A robot's lift frame slides up and down on two upright posts, 2,000 a year, which take its side forces only. Heights count from the top of the 12 mm steel beam that holds the post in a 16 mm bore, open below for a screw. The frame's dry bush, 25 mm in bore and 25 mm long, starts with its lower end at 32 mm and rises 60 mm; a loose sleeve round the post stops it below, and the post's top must carry a washer that stops it 1 mm above its stroke. Each post feels up to 420 N sideways at mid-stroke and 330 N at the top, indoors and without grease.

The bush's upper end reaches 32 + 25 + 60 = 117 mm, so the post ends at 118 mm and the washer screwed on top gives the 1 mm.

At the top the force acts about 104 mm above the beam: 330 N × 0.104 m = 34 N m. On the 25 mm section that is 22 MPa, so strength is ample, and the post itself bends only 0.03 mm there, so stiffness is too. The foot matters more. A spigot 11 mm long centres the post in the beam, and an M10 screw from below pulls the 25 mm shoulder down hard, so that the shoulder takes the bending. The thread is 29 mm deep and runs past the thin spigot into the full section.

Hardened shaft steel is bought ground to 25 mm, which the dry bush needs. Turning adds the spigot, the chamfers and an M8 thread in the top.

The model, in FreeCAD:

```python
"""Guide post."""

import math
import FreeCAD as App
import Part
from FreeCAD import Vector

pin_d = 16
pin_play = 0.03
pivot_block = dict(long=50, high=38, centre=18, screws=34, bore=pin_d, top_dowel=True)
stroke = 60
overrun = 1
pivot_z = 118
beam_t = 12
post_d = 25
post_spigot = 16
guide_z = 182
guide_l = 25
threads = {3: (0.5, 2.5, 3.4), 4: (0.7, 3.3, 4.5), 5: (0.8, 4.2, 5.5), 6: (1, 5, 6.6), 8: (1.25, 6.8, 9), 10: (1.5, 8.5, 11), 12: (1, 11, 12.5)}


def tan(degrees):
    return math.tan(math.radians(degrees))


pedestal_z = pivot_z - pivot_block["centre"]
beam_z = pedestal_z + pivot_block["high"]
post_z = beam_z + beam_t
post_l = guide_z + guide_l + stroke + overrun - post_z
thread_depth = {5: 14, 6: 11, 8: 19, 10: 29}


def revolved(points):
    """A profile of (radius, z) revolved about the Z axis."""
    outline = [Vector(x, 0, z) for x, z in points]
    face = Part.Face(Part.makePolygon(outline + outline[:1]))
    return face.revolve(Vector(0, 0, 0), Vector(0, 0, 1), 360)


def drill_depth(size, depth):
    return depth + 2 * threads[size][0]


def blind_thread(size, top, depth):
    core, end = threads[size][1] / 2, top - drill_depth(size, depth)
    return [(0, top), (size / 2, top), (size / 2, top - depth), (core, top - depth), (core, end), (0, end - core * tan(20))]


r, spigot, foot = post_d / 2, (post_spigot - pin_play) / 2, 1 - beam_t
part = revolved([(0, foot), (spigot - 1, foot), (spigot, foot + 1), (spigot, 0), (r, 0), (r, post_l - 1), (r - 1, post_l), (0, post_l)])
part = part.cut(revolved(blind_thread(8, post_l, thread_depth[8])))
foot_thread = revolved(blind_thread(10, -foot, thread_depth[10]))
part = part.cut(foot_thread.rotated(Vector(0, 0, 0), Vector(1, 0, 0), 180))

result = part
Part.show(result)
```
